- Keeps a transport robot's load wheel at its distance from the frame, on a fixed axle.
- Axle: 24.96 mm in diameter, passing right through.
- On one side: the frame's plate. On the other, 42 mm away: the inner ring of the wheel's bearing, whose face is 32 mm across. The outer ring turns and must not be touched.
- An M10 screw in the axle's end clamps wheel bearing, this part and plate together with up to 30 kN.
- Room: a sensor barrel runs alongside, 30 mm from the axle's centre at its nearest.
- Spray from wet, disinfected floors.
- The wheel must run square to the frame.
- 240 a year.

The clamping force decides this part. A tube of 32 mm outside and 26 mm inside has a section of 273 mm², so 30 kN press it with 110 MPa, which stainless 304 bears without yielding.

The outside equals the inner ring's face, so the ring is supported over its full width while the turning outer ring stays free. The bore leaves about half a millimetre all round on the axle: it slides on easily, and the axle, not the spacer, locates the wheel. The sensor is still 14 mm away.

Only the 42 mm length and the squareness of the ends matter, so the piece is cut from tube and both ends are faced on a lathe. Tumbling takes off the burrs that would hold the faces apart. Stainless steel needs no coating, which would creep under the clamping load.

The model, in FreeCAD:

```python
"""Axle spacer."""

import FreeCAD as App
import Part
from FreeCAD import Vector

TUB_T = 5
TUB_Y = 250
SPINE_Y = 130
SPINE_T = 10
HUB_L = 60
HUB_Y = TUB_Y - TUB_T - 3 - HUB_L
SPACER_D, SPACER_L = 32, HUB_Y - SPINE_Y - SPINE_T


def disc(d, z0, z1):
    return Part.makeCylinder(d / 2, z1 - z0, Vector(0, 0, z0))


spacer = disc(SPACER_D, 0, SPACER_L)
spacer = spacer.cut(disc(SPACER_D - 6, 0, SPACER_L))

result = spacer
Part.show(result)
```
